- Protects the sloping lower nose of a 105 kg site robot from low obstacles that pass between its front wheels.
- Datum: the pad's centre on the nose's painted face, which is flat.
- Two M4 threads in the nose lie at y = ±22 mm along the slope. Button heads are 7.6 mm across and 2.2 mm high.
- Worst push: 870 N, both drive motors at peak against one pad.
- Available area: 36 mm wide, 74 mm along the slope, from 42 mm above the datum to 32 mm below it, where the nose's face ends. It may stand out up to 15 mm.
- Rain, grit, sunlight. It will be scraped and must be replaceable from outside.
- 40 a year.

A pad that gets scraped should be solid, cheap and slippery. Black acetal slides off an edge instead of catching it, and it needs no coat that could chip. At this number I mill it from 10 mm plate; a moulded rubber block would need a tool.

The pad is 29 × 66 mm with 4 mm corner radii. Its lower end reaches 33 mm below the datum and so hangs 1 mm over the nose's edge, outside the available area. As drawn it misses that need: `PAD_L` must come down to 64 mm, which ends the pad level with the edge and leaves 5.5 mm of acetal beyond each counterbore. The holes stay where they are, the lower screw 10 mm inside that edge. Spread over its roughly 1,770 mm² face, 870 N is only 0.5 MPa. A kerb's edge will press harder and dent it locally, and the pad is there to take that.

The screw heads must never be what hits. Each sits in a 9 mm counterbore 4 mm deep, so a 2.2 mm head stays 1.8 mm below the face. That leaves 6 mm of acetal under the head to clamp. Two 4.5 mm holes, 44 mm apart, let it be changed from outside with one key.

The model, in build123d:

```python
"""Bumper pad."""

from build123d import *

PAD_W = 29
PAD_L = 66
PAD_T = 10
PAD_PITCH = 44
PAD_HOLES, PAD_SINK = [(0, -PAD_PITCH / 2), (0, PAD_PITCH / 2)], (9, 4)
CLEAR = {2.5: 2.9, 3: 3.4, 4: 4.5, 5: 5.5, 6: 6.6, 8: 9}
CUT = Mode.SUBTRACT
CENTRE = [(0, 0)]


def discs(d, points=CENTRE):
    with BuildSketch() as sketch:
        with Locations(*points):
            Circle(d / 2)
    return sketch.sketch


def panes(w, h, r=0, points=CENTRE):
    with BuildSketch() as sketch:
        with Locations(*points):
            RectangleRounded(w, h, r) if r else Rectangle(w, h)
    return sketch.sketch


def prism(sketch, axis, a, b, mode=Mode.ADD):
    """Extrudes a sketch from a to b along "x" (drawn in y, z), "y" (x, z), "z" (x, y) or a plane's normal."""
    low, high = sorted((a, b))
    plane = axis.offset(low) if isinstance(axis, Plane) else {"x": Plane.YZ.offset(low), "y": Plane.XZ.offset(-high), "z": Plane.XY.offset(low)}[axis]
    extrude((plane.location * sketch).faces(), high - low, dir=plane.z_dir, mode=mode)


def holes(d, points, axis, a, b):
    prism(discs(d, points), axis, a, b, CUT)


with BuildPart() as part:
    prism(panes(PAD_W, PAD_L, 4), "z", 0, PAD_T)
    holes(CLEAR[4], PAD_HOLES, "z", 0, PAD_T)
    holes(PAD_SINK[0], PAD_HOLES, "z", PAD_T - PAD_SINK[1], PAD_T)

result = part.part
```
